- Purpose: let two screws pull a motor down onto a thin tube without crushing it, and close the tube's open end.
- Tube: aluminium, 14 mm outside, 12 mm bore. Datum: the tube's axis directly under the motor; the open end is 26 mm outboard.
- Motor screws: two M3 x 20 cap screws, heads 5.5 mm across, pointing up at 9.5 mm inboard and outboard. The tube has 6 mm holes below for the heads and 3.2 mm holes above.
- The motor stands on a saddle on the tube, with its base 8.5 mm above the axis; its threads are 6.5 mm deep.
- The heads must bear 5 mm below the axis, so that the screws fill the motor's threads and go no deeper.
- A 7 mm wire hole in the tube, centred 26 mm inboard, must stay open.
- Rotor load: 18 N up and 0.35 N m about the motor's axis, with vibration.
- It sits at the end of a long arm, so grams count.
- Needed: 480 a year.

The screws need a seat that is not the tube's lower wall. A round plug inside the tube gives one: the heads pull the plug up against the upper wall, and the lower wall carries nothing.

It is turned from 6061-T6 at 11.9 mm, which leaves 0.05 mm all round for glue in the 12 mm bore. A mill then cuts two 6 mm seats, flat at 5 mm below the axis, and drills 3.2 mm through them.

A 6 mm bore, 38 mm deep from the inboard end, takes out weight. It leaves 2 mm of metal under each head and stops short of the outer end, so the tube stays shut.

The body is 42 mm long and ends 16 mm inboard of the motor's axis, 6.5 mm before the wire hole. At the other end a cap of 14.4 x 2 mm meets the tube's end. It stops the sleeve at the right depth, so that only its rotation has to be set while gluing.

The part in FreeCAD (millimetres):

```python
"""Arm sleeve. The tube's axis is z, and the motor stands on +x; its origin lies under the motor."""

import FreeCAD as App
import Part
from FreeCAD import Vector

M3_CLOSE = 3.2
ARM_TIP = 26
SLEEVE_D, SLEEVE_BORE, SLEEVE_L, SLEEVE_DEEP, SLEEVE_CHAMFER = 11.9, 6, 42, 38, 0.5  # keeps the motor screws from crushing the tube
SLEEVE_CAP_D, SLEEVE_CAP_T = 14.4, 2  # shuts the tube, and stops the sleeve with its holes under the motor
HEAD_HOLE, HEAD_SEAT = 6, 5  # the motor screws' heads pass the tube's wall and bear on flats this far under the axis
MOTOR_HOLES = 19
UP = Vector(0, 0, 1)
LEFT = Vector(-1, 0, 0)
SIDES = (-1, 1)


def drilled(d, depth, point, way):
    """The room that a drill leaves from point along way, with its point."""
    hole = Part.makeCylinder(d / 2, depth, point, way)
    tip = Part.makeCone(d / 2, 0, 0.3 * d, point + way * depth, way)
    return hole.fuse(tip).removeSplitter()


bottom = ARM_TIP - SLEEVE_L
top = ARM_TIP + SLEEVE_CAP_T

sleeve = Part.makeCylinder(SLEEVE_D / 2, SLEEVE_L, Vector(0, 0, bottom))
cap = Part.makeCylinder(SLEEVE_CAP_D / 2, SLEEVE_CAP_T, Vector(0, 0, ARM_TIP))
sleeve = sleeve.fuse(cap).removeSplitter()

rims = [e for e in sleeve.Edges
        if abs(e.CenterOfMass.z - bottom) < 1e-4 or abs(e.CenterOfMass.z - top) < 1e-4]
sleeve = sleeve.makeChamfer(SLEEVE_CHAMFER, rims)

sleeve = sleeve.cut(drilled(SLEEVE_BORE, SLEEVE_DEEP, Vector(0, 0, bottom), UP))

for s in SIDES:
    z = s * MOTOR_HOLES / 2
    sleeve = sleeve.cut(Part.makeCylinder(HEAD_HOLE / 2, SLEEVE_D, Vector(-HEAD_SEAT, 0, z), LEFT))
    sleeve = sleeve.cut(Part.makeCylinder(M3_CLOSE / 2, 2 * SLEEVE_D, Vector(SLEEVE_D, 0, z), LEFT))

result = sleeve
Part.show(result)
```
